- Stops rain from creeping under a warning beacon and down its cable hole.
- Above: the beacon's flat plastic foot, 80 in diameter.
- Below: a level plastic base, 81 in diameter on top, with a 20 mm bore in the middle for the cable.
- Three M4 screws come up from below on a 56 mm circle, evenly spaced.
- The gap is 1 mm when they are tight.
- On the roof of an outdoor robot: full sun and driving rain.
- 200 wanted each year.

Both faces are flat and close together, so a plain disc of EPDM, which bears sun and rain, is enough. At 1.2 mm it is squeezed by a sixth in the 1 mm gap. Softer foam would let the beacon rock on its three screws.

The disc is 80 across, as large as the beacon's foot and 0.5 inside the base's rim, so it doesn't stick out and lift in the wind. The middle hole repeats the base's bore of 20.

The screws pass through 4.5 mm holes. Between them and the disc's edge 9.75 mm of rubber remain, and water would have to cross that before it reached a screw; another 15.75 mm lie between screw and bore. The disc is laser-cut from sheet, with no die to pay for.

The model, in CadQuery:

```python
"""Beacon seal. Between the base and the beacon."""

import math
import cadquery as cq

RUBBER_T = 1.2
BEACON_D = 78
BEACON_SCREWS = (56, 3, 90)
CLEAR = {2.5: 2.9, 3: 3.4, 4: 4.5, 5: 5.5, 6: 6.6, 8: 9}


def circle_of(diameter, count=4, start=45):
    angles = [math.radians(start + 360 * k / count) for k in range(count)]
    return [(diameter / 2 * math.cos(a), diameter / 2 * math.sin(a)) for a in angles]


BEACON_BORE = 20  # the same as the base's bore

seal = (
    cq.Workplane("XY")
    .circle(BEACON_D / 2 + 1)
    .circle(BEACON_BORE / 2)
    .pushPoints(circle_of(*BEACON_SCREWS))
    .circle(CLEAR[4] / 2)
    .extrude(RUBBER_T)
)

result = seal
```
